A crawler's track belt needs a toothed wheel that drives it and also carries the pipe wall's load.

- Belt: T10, 45 mm wide, 810 mm long, teeth 2.5 mm high. It runs round this wheel and an equal one 295 mm away.
- Shaft: 17.03 mm, pressed in, with a parallel key 5 x 5 x 25 at the wheel's middle.
- Side plates: 46 mm apart, centred on the wheel. A seal on one of them stands 0.3 mm proud.
- Torque: 14 N m rated, 20 N m peak, both ways.
- Load from the wall: about 1,000 N.
- Wet, gritty pipe.
- 36 a year; no money for special cutters.

The belt fixes the tooth count: (810 - 2 x 295) / 10 = 22. A special T10 hob isn't worth buying for 36 wheels a year. A stock module 3 gear hob, shifted outward by 0.68 modules, cuts a gap that takes the belt's tooth, but only in two passes. The first leaves the gap 4.2 mm wide at the top, where the belt's tooth is about 5 mm wide. For the second the wheel is turned by 1.5 mm at its 66 mm pitch circle, or 2.6 degrees, which opens the gap to 5.7 mm. The tips are then turned down to 68 mm, where the belt's lands sit. The gap is 2.7 mm deep, so a 2.5 mm tooth doesn't bottom.

Water gets inside the belt, so the wheel is 304 stainless. It is 44 mm wide, which leaves 1 mm to each side plate and 0.7 mm to the proud seal. The plates guide the belt's edges, so the wheel needs no flanges.

The 17 mm bore is reamed, with a lead-in at both ends, and a 5 mm keyway is broached right through. At the peak the key presses on 25 x 2 mm with 20,000 / 8.5 = 2,350 N, or 47 MPa. The body stays solid: about 1.1 kg, but no more machining.

The model, in build123d:

```python
"""Drive wheel."""

import math
from functools import cache
from build123d import *

LEAD_IN = 0.5  # chamfer of seats and shaft ends
WHEEL_W = 44
WHEEL_TEETH = 22
WHEEL_D = 68
WHEEL_HOB = dict(module=3, teeth=WHEEL_TEETH, shift=0.68, backlash=1.5)  # a shifted stock hob cuts the gap for a T10 tooth in two passes, 1.5 apart at the pitch circle
BACKLASH = 0.1
WHEEL_KEY = (5, 5, 25)
WHEEL_SEAT = 17
X, Y, Z = Vector(1, 0, 0), Vector(0, 1, 0), Vector(0, 0, 1)


def polar(r, degrees, u=0, v=0):
    return u + r * math.cos(math.radians(degrees)), v + r * math.sin(math.radians(degrees))


def at(point, way=Z, x=None):
    """A place whose z axis points along way."""
    return Location(Plane(origin=point, z_dir=way, x_dir=x or (Y if abs(Vector(way).X) > 0.9 else X)))


def rect(u0, u1, v0, v1, r=0):
    with BuildSketch() as sketch:
        with Locations(((u0 + u1) / 2, (v0 + v1) / 2)):
            RectangleRounded(abs(u1 - u0), abs(v1 - v0), r) if r else Rectangle(abs(u1 - u0), abs(v1 - v0))
    return sketch.sketch


def outline(*corners):
    """A polygon; a third number rounds that corner."""
    points = [c[:2] for c in corners]
    turn = sum(a[0] * b[1] - a[1] * b[0] for a, b in zip(points, points[1:] + points[:1]))
    face = Face(Wire.make_polygon(points if turn > 0 else points[::-1]))
    for u, v, r in (c for c in corners if len(c) == 3):
        face = face.fillet_2d(r, [face.vertices().sort_by_distance((u, v, 0))[0]])
    return Sketch([face])


def pad(sketch, axis, start, end, mode=Mode.ADD):
    """Extrudes a sketch along an axis. Its u and v are the other two axes, in the order x, y, z."""
    plane = Plane.YZ.offset(start) if axis == X else Plane.XZ.offset(-start) if axis == Y else Plane.XY.offset(start)
    extrude(plane * sketch, amount=abs(end - start), dir=axis * math.copysign(1, end - start), mode=mode)


def cut(sketch, axis, start, end):
    pad(sketch, axis, start, end, Mode.SUBTRACT)


def section(*corners):
    """Half the section of a round piece, from (diameter, z); a third number chamfers that corner."""
    points, spots = [], [Vector(c[0] / 2, c[1]) for c in corners]
    for k, c in enumerate(corners):
        near = (spots[k - 1], spots[(k + 1) % len(spots)])
        points += [spots[k] + (n - spots[k]).normalized() * c[2] for n in near] if len(c) == 3 else [spots[k]]
    return Plane.XZ * outline(*((p.X, p.Y) for p in points))


def sunk(places, *corners):
    """Cuts a round hole of that section, which runs down from z = 0, at each place."""
    tool = Solid.revolve(section((0, 0), *corners, (0, corners[-1][1])).face(), 360, Axis.Z)
    with Locations(*places):
        add(tool, mode=Mode.SUBTRACT)


def seat(places, d, depth):
    """A reamed or bored seat with a lead-in."""
    sunk(places, (d + 2 * LEAD_IN, 0), (d, -LEAD_IN), (d, -depth))


def involute(module, teeth, shift=0, backlash=BACKLASH, tip=None):
    """A hobbed gear's outline, 20 degrees, with a tooth on +u."""
    angle, pitch = math.radians(20), module * teeth / 2
    base, root, tip = pitch * math.cos(angle), pitch - (1.25 - shift) * module, tip or pitch + (1 + shift) * module
    inv = lambda a: math.tan(a) - a
    half = lambda r: math.degrees((module * (math.pi / 2 + 2 * shift * math.tan(angle)) - backlash) / (2 * pitch) + inv(angle) - inv(math.acos(base / r)))
    corner = module * (math.pi / 4 - 1.25 * math.tan(angle)) + backlash / 2  # half the width that the hob's tip clears, in all its passes
    swept = lambda r: 180 / teeth - math.degrees(math.acos(root / r) - (math.sqrt(r * r - root * root) - corner) / pitch)
    foot, low = swept(root), max(base + 0.02, root + 0.4 * module)
    neck = (2 * root + low) / 3
    tooth = [Edge.make_three_point_arc(*(polar(tip, s * half(tip)) for s in (-1, 0, 1))), Edge.make_line(polar(root, foot), polar(root, 360 / teeth - foot))]
    for s in (-1, 1):
        tooth += [Edge.make_three_point_arc(polar(root, s * foot), polar(neck, s * swept(neck)), polar(low, s * half(low))),
                  Edge.make_three_point_arc(*(polar(r, s * half(r)) for r in (low, (low + tip) / 2, tip)))]
    return Sketch([Face(Wire([e.rotate(Axis.Z, 360 * k / teeth) for k in range(teeth) for e in tooth]))])


KEY_DEPTH = {2: (1.2, 1), 3: (1.8, 1.4), 5: (3, 2.3), 8: (4, 3.3)}  # DIN 6885: in the shaft, in the hub


def hub_keyway(bore, key, start, end, r=0):
    cut(rect(0, bore / 2 + KEY_DEPTH[key[0]][1], -key[0] / 2, key[0] / 2, r), Z, start, end)


def toothed_wheel():
    pad(Rot(0, 0, 180 / WHEEL_TEETH) * involute(**WHEEL_HOB, tip=WHEEL_D / 2), Z, -WHEEL_W / 2, WHEEL_W / 2)


@cache
def make_drive_wheel():
    with BuildPart() as p:
        toothed_wheel()
        for s in (-1, 1):
            seat([at((0, 0, s * WHEEL_W / 2), s * Z)], WHEEL_SEAT, WHEEL_W / 2)
        hub_keyway(WHEEL_SEAT, WHEEL_KEY, -WHEEL_W / 2, WHEEL_W / 2)
    return p.part


result = make_drive_wheel()
```
